A robot's forearm hangs on roll joint J4 and carries wrist joint J5. Measure x along J4 from the elbow axis, and z from the flat side that a cover closes. J4 runs at z = 172; its output face is at x = 115, 54 mm across, with twelve M3 on 40 mm. A lip seal, 92 mm outside, runs on the reducer's flange, and the still elbow ends at x = 95. J5 stands along z at x = 306: its drum seats at z = 53, pilot 64, six M4 on 76 mm from 30°. J5's motor, 40 mm square and 80 mm long, stands at x = 166 from z = 0. Its plate takes M4 at (200, ±38) and (262, ±38), and 4 mm dowels at (253, -38) and (191, -38). Another 4 mm dowel clocks each joint, between two screws on their circle: J4's at y = 5.2, z = 152.7, and J5's at 60°. Leads and air tubes pass J4 in an 18 mm sleeve, whose flange, 31 mm across and 1.5 mm thick, lies on the output; two M3 at y = ±13.5 hold the saddle that they are tied to. A gauge sets J4's zero: one of its pins enters a 4 mm hole from above, at x = 115, y = 0, z = 222. Peak torque is 34 N m at J4 and 23 N m at J5. Leads must be plugged in inside, and user lines come out. Splash outside; 150 yearly.

J4 lies 172 mm above the cover's plane and J5 starts from it, so the link is a crank: a low beam to J5 and a hollow column up to J4. The column also houses the motor. A356, sand cast round two cores, gives this in one piece; it is machined from four sides and painted. Walls are 4 mm.

J4's screws must be driven from inside. A 56 mm opening opposite them, at x = 206, passes a tool to all twelve heads, which span 46 mm. It later serves for plugging in the leads. A second 56 mm opening on top of the column takes the user's sockets. Both are closed by plates on four M3.

The floor on J4's output is 7 mm thick under the screw heads. Round it a skirt, 100 mm outside, holds the lip seal with 4 mm of wall and ends 1 mm from the elbow.

CAD program (FreeCAD, mm):

```python
"""Forearm."""

import math

import FreeCAD as App
import Part
from FreeCAD import Vector

FOREARM = 306  # along J4 to the wrist centre
CRANK = 172  # J4 to the seam of the forearm's cover
WALL = 4
STOCK = 3
CAST_FILLET = 3
FOREARM_ROWS = [(-STOCK, 168, 47, FOREARM, 48.7), (10, 168, 46, FOREARM, 48.6), (21, 180, 41, FOREARM, 48.6), (27, 230, 40, FOREARM, 48.5),
                (31, 285, 42, FOREARM, 48.5), (39, 302, 47, FOREARM, 48.5), (56, FOREARM - 0.5, 48.3, FOREARM, 48.5)]
CRANK_ROWS = [(-STOCK, 168, 43, 235, 36), (30, 168, 42, 222, 35), (55, 167, 41, 192, 35), (90, 164, 40, 172, 37), (140, 160, 39, 162, 38), (CRANK + 59, 160, 39, 160.5, 38.8)]
PITCH = {3: 0.5, 4: 0.7, 5: 0.8, 6: 1, 8: 1.25}  # ISO 261 coarse
CLEAR = {3: 3.4, 4: 4.5, 5: 5.5, 6: 6.6, 10: 11}  # ISO 273 medium
WAYS = {"+X": Vector(1, 0, 0), "-X": Vector(-1, 0, 0), "+Z": Vector(0, 0, 1), "-Z": Vector(0, 0, -1)}
SPIGOT = 2
SLIP = 0.04
RETAINED = 0.03
LEAD_IN = 0.5
DOWEL, DOWEL_LONG = 4, 10  # ISO 8734; one clocks each bolted face from J1's output to the tool flange, and two place the plates of J3 and J5
ZERO_HOLE, ZERO_DEEP = 4, 3  # a two-pin gauge spans each joint's pair of holes with J2 at 90 and the other axes at 0


class Holes:
    """Like holes whose mouths look along way, on one level. Spots are the two other coordinates.
    Kinds: drill, tap, ream, sink (flat floor), bore (a fitting seat), face (all stock within d)."""

    def __init__(self, kind, d, way, level, spots, depth, through=True):
        self.kind = kind
        self.d = d
        self.way = WAYS[way]
        self.depth = depth
        self.through = through
        k = "XYZ".index(way[1])
        self.points = [Vector(*spot[:k], level, *spot[k:]) for spot in spots]

    @property
    def core(self):
        return round(self.d - PITCH[self.d], 1)

    @property
    def core_depth(self):
        return self.depth + 2 * PITCH[self.d]


def polar(radius, *angles, at=(0, 0)):
    return [(at[0] + radius * math.cos(math.radians(a)), at[1] + radius * math.sin(math.radians(a))) for a in angles]


def bolt_circle(pcd, count, start=0, at=(0, 0)):
    return polar(pcd / 2, *(start + 360 * k / count for k in range(count)), at=at)


def grid(xs, ys):
    return [(x, y) for x in xs for y in ys]


def between_bolts(pcd, count, start=0, at=(0, 0)):
    return polar(pcd / 2, start + 180 / count, at=at)


def dowel_hole(way, level, spots, through=0):
    """For a clocking dowel. through: the thickness that it passes, if it isn't blind."""
    return Holes("ream", DOWEL + RETAINED, way, level, spots, through or DOWEL_LONG / 2 + 0.5, bool(through))


# J4's hollow strain wave unit, size 17
GEAR_OD = 84
GEAR_OUT_Z, GEAR_OUT_D = 20, 54
GEAR_OUT_PCD, GEAR_OUT_COUNT = 40, 12
GEAR_SHAFT, GEAR_BORE = 24, 19
FLOOR = 7
END_WALL = 6
J4_SEAT = 95
SEAL_WIDE = 4
BARREL_END = 53  # where the link's barrel ends
BARREL_BORE = 64
BARREL_BOLTS = (76, 6, 30)
SLEEVE_FLANGE, SLEEVE_TIGHT = 1.5, 0.06  # a sleeve's flange lies trapped on its reducer's output
PLATE_DOWELS = grid((253, 191), (-38,))  # in the plate, a hole takes the first and a slot the second

J4_BARREL = 100
J4_OUTPUT, J4_IN_CRANK = J4_SEAT + GEAR_OUT_Z, (0, CRANK)
LID_FACE, OUTLET_FACE, OUTLET_AT = 206, CRANK + 56, (160, 0)
LID_OPENING = 56
LID_BOLTS = (66, 4, 45)
FOREARM_POSTS = grid((200, 262), (-38, 38))
J4_SEAL = GEAR_OD + 8  # its lip runs on the reducer's flange
J5_AT = (FOREARM, 0)
FOREARM_HOLES = {
    "rim": Holes("face", 260, "-Z", -STOCK - 2, [(238, 0)], STOCK + 2),
    "posts": Holes("tap", 4, "-Z", 0, FOREARM_POSTS, 7.5, False),
    "plate dowels": dowel_hole("-Z", 0, PLATE_DOWELS),
    "J5 face": Holes("face", 110, "+Z", BARREL_END + STOCK + 2, [J5_AT], STOCK + 2),
    "J5 pilot": Holes("bore", BARREL_BORE, "+Z", BARREL_END, [J5_AT], END_WALL + 1.6),
    "J5 screws": Holes("drill", CLEAR[4], "+Z", BARREL_END, bolt_circle(*BARREL_BOLTS, at=J5_AT), END_WALL + 1.6),
    "J5 dowel": dowel_hole("+Z", BARREL_END, between_bolts(*BARREL_BOLTS, at=J5_AT), END_WALL + 3),
    "J5 screw seats": Holes("sink", 8.5, "-Z", BARREL_END - END_WALL - 4, bolt_circle(*BARREL_BOLTS, at=J5_AT), 4),
    "outlet face": Holes("face", 90, "+Z", OUTLET_FACE + STOCK + 2, [OUTLET_AT], STOCK + 2),
    "outlet screws": Holes("tap", 3, "+Z", OUTLET_FACE, bolt_circle(*LID_BOLTS, at=OUTLET_AT), 6),
    "zero hole": Holes("ream", ZERO_HOLE, "+Z", CRANK + J4_BARREL / 2, [(J4_OUTPUT, 0)], ZERO_DEEP, False),
    "lid face": Holes("face", 110, "+X", LID_FACE + 4, [J4_IN_CRANK], 4),
    "lid screws": Holes("tap", 3, "+X", LID_FACE, bolt_circle(*LID_BOLTS, at=J4_IN_CRANK), 6),
    "output screw seat": Holes("sink", 50, "+X", J4_OUTPUT + FLOOR + 3, [J4_IN_CRANK], 3),
    "J4 face": Holes("face", 110, "-X", J4_SEAT - 4, [J4_IN_CRANK], 5),
    "skirt": Holes("sink", J4_SEAL - 3, "-X", J4_SEAT + 1, [J4_IN_CRANK], GEAR_OUT_Z - SPIGOT - 1),
    "seal seat": Holes("bore", J4_SEAL, "-X", J4_SEAT + 1, [J4_IN_CRANK], SEAL_WIDE, False),
    "output pilot": Holes("bore", GEAR_OUT_D + SLIP, "-X", J4_OUTPUT - SPIGOT, [J4_IN_CRANK], SPIGOT, False),
    "sleeve recess": Holes("sink", GEAR_SHAFT + 7 + 0.5, "-X", J4_OUTPUT, [J4_IN_CRANK], SLEEVE_FLANGE),
    "sleeve": Holes("bore", GEAR_BORE - 1 - SLEEVE_TIGHT, "-X", J4_OUTPUT + SLEEVE_FLANGE, [J4_IN_CRANK], FLOOR + 1),
    "saddle screws": Holes("tap", 3, "-X", J4_OUTPUT, [(y, CRANK - x) for x, y in polar(GEAR_OUT_PCD / 2 - 6.5, 90, 270)], FLOOR + 2),
    "output dowel": dowel_hole("-X", J4_OUTPUT, [(y, CRANK - x) for x, y in between_bolts(GEAR_OUT_PCD, GEAR_OUT_COUNT)], FLOOR + 2),
    "output screws": Holes("drill", CLEAR[3], "-X", J4_OUTPUT, bolt_circle(GEAR_OUT_PCD, GEAR_OUT_COUNT, at=J4_IN_CRANK), FLOOR + 2),
}


def link_outline(z, xa, ra, xb, rb):
    """Two circles on the x axis, joined by their tangents."""
    sin = (ra - rb) / (xb - xa)
    cos = math.sqrt(1 - sin * sin)
    a, b = ([Vector(x + r * sin, side * r * cos, z) for side in (1, -1)] for x, r in ((xa, ra), (xb, rb)))
    return Part.Wire([Part.Arc(a[0], Vector(xa - ra, 0, z), a[1]).toShape(), Part.LineSegment(a[1], b[1]).toShape(),
                      Part.Arc(b[1], Vector(xb + rb, 0, z), b[0]).toShape(), Part.LineSegment(b[0], a[0]).toShape()])


def eased(rows, between):
    """The rows and more between them, on curves that never overshoot."""
    steps = [math.dist(a, b) for a, b in zip(rows, rows[1:])]
    rates = [[(v - u) / h for u, v in zip(a, b)] for a, b, h in zip(rows, rows[1:], steps)]
    slopes = [rates[0], *([2 * p * q / (p + q) if p * q > 0 else 0 for p, q in zip(a, b)] for a, b in zip(rates, rates[1:])), rates[-1]]
    blend = lambda a, b, p, q, t: (1 + 2 * t) * (1 - t) ** 2 * a + t * (1 - t) ** 2 * p + t * t * (3 - 2 * t) * b + t * t * (t - 1) * q
    return [[blend(a, b, h * p, h * q, i / between) for a, b, p, q in zip(rows[k], rows[k + 1], slopes[k], slopes[k + 1])]
            for k, h in enumerate(steps) for i in range(between)] + [rows[-1]]


def skin(rows):
    """A smooth solid through the rows."""
    return Part.makeLoft([link_outline(*row) for row in eased(rows, 7)], True, False, False, 8)


def link_room(rows, wall, lift):
    """The rows of the room inside a link's skin."""
    return [(z + lift, xa, ra - wall, xb, rb - wall) for z, xa, ra, xb, rb in rows]


def machine(part, holes):
    """Cuts named holes, seats and faces in the part."""
    for h in holes.values():
        above = 1 if h.kind == "face" else 0
        down = h.way * -1
        part = part.cut([Part.makeCylinder(h.d / 2, h.depth + above, p + h.way * above, down) for p in h.points])
        if h.kind == "tap" and not h.through:
            part = part.cut([Part.makeCylinder(h.core / 2, h.core_depth, p, down) for p in h.points])
        if h.kind == "ream" and not h.through:
            part = part.cut([Part.makeCylinder((round(h.d) - 0.2) / 2, h.depth + 0.6, p, down) for p in h.points])
        if h.kind == "bore":
            part = part.cut([Part.makeCone(h.d / 2 + LEAD_IN, h.d / 2, LEAD_IN, p, down) for p in h.points])
    return part


def spun(points):
    """A solid of revolution about J4 from points (diameter, x)."""
    profile = [Vector(x, 0, CRANK - d / 2) for d, x in points]
    face = Part.Face(Part.makePolygon(profile + profile[:1]))
    return face.revolve(Vector(0, 0, CRANK), Vector(1, 0, 0), 360)


def barrel_room():
    """The room in the forearm's skin, up to the end wall of its barrel."""
    top = BARREL_END - END_WALL - 1.5
    room = skin(link_room(FOREARM_ROWS, WALL, -WALL))
    room = room.cut(Part.makeBox(400, 200, 50, Vector(0, -100, top)))
    roof = max(room.Faces, key=lambda f: f.CenterOfMass.z)
    return room.makeFillet(CAST_FILLET, roof.Edges)


def forearm_body():
    body = skin(FOREARM_ROWS).fuse(skin(CRANK_ROWS))
    return body.fuse(spun([(0, J4_SEAT - 4), (J4_BARREL, J4_SEAT - 0.5), (J4_BARREL, LID_FACE - 5), (J4_BARREL - 18, LID_FACE + 1.5), (0, LID_FACE + 4)]))


def forearm_core():
    """The room in the forearm with its four prints."""
    core = barrel_room()
    core = core.fuse(skin(link_room(CRANK_ROWS[:-1], WALL, -WALL) + link_room(CRANK_ROWS[-1:], WALL, -STOCK - 6)))
    posts = [Part.makeCylinder(6.5, 30, Vector(x, y, -STOCK)).rotated(Vector(x, y, 0), Vector(0, 0, 1), 90)
             for x, y in FOREARM_POSTS if y > 0]
    for x, y in PLATE_DOWELS:  # each dowel's post runs into that of the screw beside it
        outline = link_outline(-STOCK, x, 6.5, x + 9, 6.5)
        posts.append(Part.Face(outline).extrude(Vector(0, 0, 30)).translated(Vector(0, y, 0)))
    core = core.cut(posts)
    floor = J4_OUTPUT + FLOOR + 2
    core = core.fuse(spun([(0, floor), (J4_BARREL - 2 * WALL, floor), (J4_BARREL - 2 * WALL, LID_FACE - 9), (J4_BARREL - 20, LID_FACE - 6),
                           (LID_OPENING, LID_FACE - 6), (LID_OPENING, LID_FACE + 22), (0, LID_FACE + 25)]))
    for at, d, face in ((OUTLET_AT, LID_OPENING, OUTLET_FACE), (J5_AT, BARREL_BORE - 2 * STOCK, BARREL_END)):
        core = core.fuse(Part.makeCylinder(d / 2, 32, Vector(*at, face - 10)))
    return core


forearm = forearm_body().cut(forearm_core())
forearm = machine(forearm, FOREARM_HOLES)

result = forearm
Part.show(result)
```
